- Job: a finger hold in each side of a removable plastic wall, by which a technician draws the wall off a robot's base once its screws are out. The robot is never lifted by it.
- Datum: the wall's outer face, depth measured inward, in mm.
- Wall: 3 thick, painted ABS, with an upright opening of 42.4 × 110.4.
- Steel ballast stands behind the opening, its face at depth 22.
- Load: the pull of a few fingers along the wall, in either direction.
- It is seen from outside and should finish flush.
- Indoors; 200 a year.

What limits this pocket is the ballast 22 mm in. I make the hollow 13 mm deep with a 3 mm floor, so its back ends at 16 mm and 6 mm stay free.

The rim is 42 × 110 mm outside, which leaves 0.2 mm round it in the opening, and lies flush with the wall. Behind the wall a 2 mm flange, 54 × 116 mm, gives the glue its area and stops the part from being pulled through. The sides slope inward to a floor of 19 × 87 mm. A slot in that floor, 11 × 82 mm and 1.5 mm deep, gives fingertips an edge.

I print it in PA12 from powder, since 200 a year do not pay for a mould, though a plain one in two halves, parted at the flange's edge, would release it. It is sanded and painted.

The model, in CadQuery:

```python
"""Grip recess."""

import cadquery as cq

WALL = 3  # of plastic covers

GRIP_W = 42
GRIP_Z = (80, 190)
GRIP_DEPTH = 13
GRIP_SLOT = (11, 82)


def frustum(w, h, top, floor, taper):
    """A tapered block between two heights, narrower by the taper on each side at its floor."""
    return (
        cq.Workplane("XY", origin=(0, 0, top))
        .rect(w, h)
        .workplane(offset=floor - top)
        .rect(w - 2 * taper, h - 2 * taper)
        .loft(combine=True)
    )


def recess(w, h, depth, taper):
    """A pocket that is let into the wall from inside and glued by its flange: its mouth is on z = 0, the wall's outer face, and depth runs toward -z."""
    flange = cq.Workplane("XY", origin=(0, 0, -WALL - 2)).rect(w + 12, h + 6).extrude(2)
    rim = cq.Workplane("XY", origin=(0, 0, -WALL)).rect(w, h).extrude(WALL)
    inset = 2.5
    return (
        flange.union(rim)
        .union(frustum(w, h, -WALL, -depth - WALL, taper))
        .cut(frustum(w - 2 * inset, h - 2 * inset, 0, -depth, taper))
    )


def make_grip_recess():
    slot = (
        cq.Workplane("XY", origin=(0, 0, -GRIP_DEPTH - WALL / 2))
        .rect(*GRIP_SLOT)
        .extrude(WALL / 2)
        .edges("|Z")
        .fillet(5)
    )
    return recess(GRIP_W, GRIP_Z[1] - GRIP_Z[0], GRIP_DEPTH, 9).cut(slot)


result = make_grip_recess()
```
